A joint's angle is read by a magnetic chip that looks at the end of a turning steel hub. I need the piece that carries the magnet in that hub. The magnet is a disc 6 mm across and 2.5 mm thick, magnetised across its diameter. Taking the hub's end face as datum, there is a 14 mm bore 5 mm deep, and at its bottom an 8 mm hole runs on through the hub. The magnet's outer face must lie 0.5 mm below the datum, on the hub's axis. The hub's steel must not draw off the field. The piece turns with the hub through 90° at most and carries no load. A little grease may reach it. The sensor's zero is set after assembly, so the magnet's direction is free. We need ten a year.

The steel round the bore would short the magnet's field, so the holder has to be non-magnetic and keep some distance. I turn it from 6061 aluminium bar; nothing loads it, and it comes off the lathe complete. The outside is 13.92 mm, which leaves 0.08 mm in the bore for adhesive and still centres the magnet. The pocket is 6.1 mm across and 2.5 deep, so the magnet ends flush with the holder. That leaves 3.9 mm of aluminium all round it, and a 2 mm floor between it and the steel behind. The length is 4.5 mm: seated on the bottom of the 5 mm bore, it puts the magnet's face 0.5 mm below the hub's end. A 0.3 mm chamfer on the inner end leads it in. Since the zero is set later, it needs no key or mark.

The model, in CadQuery:

```python
"""Magnet holder. Keeps the hub's steel out of the magnet's field. The magnet may lie any way round: the sensor's zero is set once the joint is built.
z = 0 is the inner end, on the bottom of the bore, 5 mm below the hub's end face; Z points out of the hub."""

import cadquery as cq

LEAD_IN = 0.3
MAGNET = (6, 2.5)
HOLDER = (14, 4.5)

holder = (
    cq.Workplane("XY")
    .circle(HOLDER[0] / 2 - 0.04)
    .extrude(HOLDER[1])
    .faces("<Z")
    .edges()
    .chamfer(LEAD_IN)
    .cut(cq.Workplane("XY", origin=(0, 0, HOLDER[1] - MAGNET[1])).circle(MAGNET[0] / 2 + 0.05).extrude(MAGNET[1]))
)

result = holder
```
